When a robot thumb bends at its middle joint, this part makes the tip curl as well. It ties a fixed shaft in the thumb's root to a pin in the tip.

- Shaft: 2.97 mm across. Take its centre as the datum.
- Pin: 2 mm, hardened, 23.12 mm from the shaft; both axes are parallel.
- The pin's end works in a slot 3.2 mm wide.
- In the way: the middle joint's sleeve, 3.47 mm across, 6.7 mm along the line from shaft to pin and 2.6 mm to one side. The part swings away from it as the thumb bends.
- Load: 6 N on the thumb's pad, 16.3 mm from the end joint, acting on the pin at a lever of 4.95 mm.
- 200 a year.

The load is small: 6 N × 16.3 / 4.95 = 20 N along the link. Clearance decides the shape.

A straight bar with eyes of this size would run into the sleeve, since its edge would pass only 0.3 mm from the sleeve's centre. The link is therefore hollowed on that side to a radius of 2.05 mm round the joint, which leaves 0.3 mm to the sleeve with the thumb open. The other edge stays straight, and 2.8 mm of width remains at the neck. There the 20 N, slightly off centre, gives about 7 MPa.

It is 3 mm thick, for 0.1 mm a side in the slot, and milled from stainless 303. The holes are 3.0 and 2.03 mm, so both ends run with 0.03 mm of play. The eyes have radii of 2.3 and 2.2 mm.

CAD program (FreeCAD, mm):

```python
"""Thumb end link, flat on z = 0. The origin is the pivot at the thumb's base; the shaft's centre, the brief's datum, lies at THUMB_POST."""

import math
import FreeCAD as App
import Part
from FreeCAD import Vector

PLAY = 0.03  # off a shaft that runs or slips
POST_D = 3
PIN_D = 2
TIP_CRANK = (4, -4)
THUMB_MIDDLE = (-5.7, 46.7)
THUMB_POST = (-9.2, 40.4)
THUMB_END = (-10.5, 66.7)
END_ROOT_TURN = 8
END_LINK_T = 3


def turned(point, angle, about=(0, 0)):
    c, s = math.cos(math.radians(angle)), math.sin(math.radians(angle))
    u, v = point[0] - about[0], point[1] - about[1]
    return (about[0] + u * c - v * s, about[1] + u * s + v * c)


def shifted(point, by):
    return (point[0] + by[0], point[1] + by[1])


END_LINK_END = shifted(THUMB_END, turned(TIP_CRANK, END_ROOT_TURN))


def outline(*stations):
    """The face inside a belt that runs anticlockwise round circles (u, v, r): r < 0 is a hollow, and no r a corner."""
    rings = [(*s, 0)[:3] for s in stations]
    ways = [math.atan2(b[1] - a[1], b[0] - a[0]) + math.asin((a[2] - b[2]) / math.dist(a[:2], b[:2])) for a, b in zip(rings, rings[1:] + rings[:1])]
    rim = lambda ring, way: Vector(ring[0] + ring[2] * math.sin(way), ring[1] - ring[2] * math.cos(way), 0)
    edges = []
    for k, ring in enumerate(rings):
        if ring[2]:
            sense = math.copysign(1, ring[2])
            turn = sense * ((sense * (ways[k] - ways[k - 1])) % math.tau)
            if 1e-6 < abs(turn) < math.tau - 1e-6:
                edges.append(Part.Arc(rim(ring, ways[k - 1]), rim(ring, ways[k] - turn / 2), rim(ring, ways[k])).toShape())
        edges.append(Part.LineSegment(rim(ring, ways[k]), rim(rings[(k + 1) % len(rings)], ways[k])).toShape())
    return Part.Face(Part.Wire(edges))


def end_link_face():
    """Crosses the middle segment from the root to the tip; hollowed on one edge to pass the middle joint."""
    return outline((*THUMB_POST, 2.3), (*THUMB_MIDDLE, -2.05), (*END_LINK_END, 2.2))


link = end_link_face().extrude(Vector(0, 0, END_LINK_T))
post_hole = Part.makeCylinder(POST_D / 2, END_LINK_T + 2, Vector(*THUMB_POST, -1))
pin_hole = Part.makeCylinder((PIN_D + PLAY) / 2, END_LINK_T + 2, Vector(*END_LINK_END, -1))

result = link.cut(post_hole).cut(pin_hole)
Part.show(result)
```
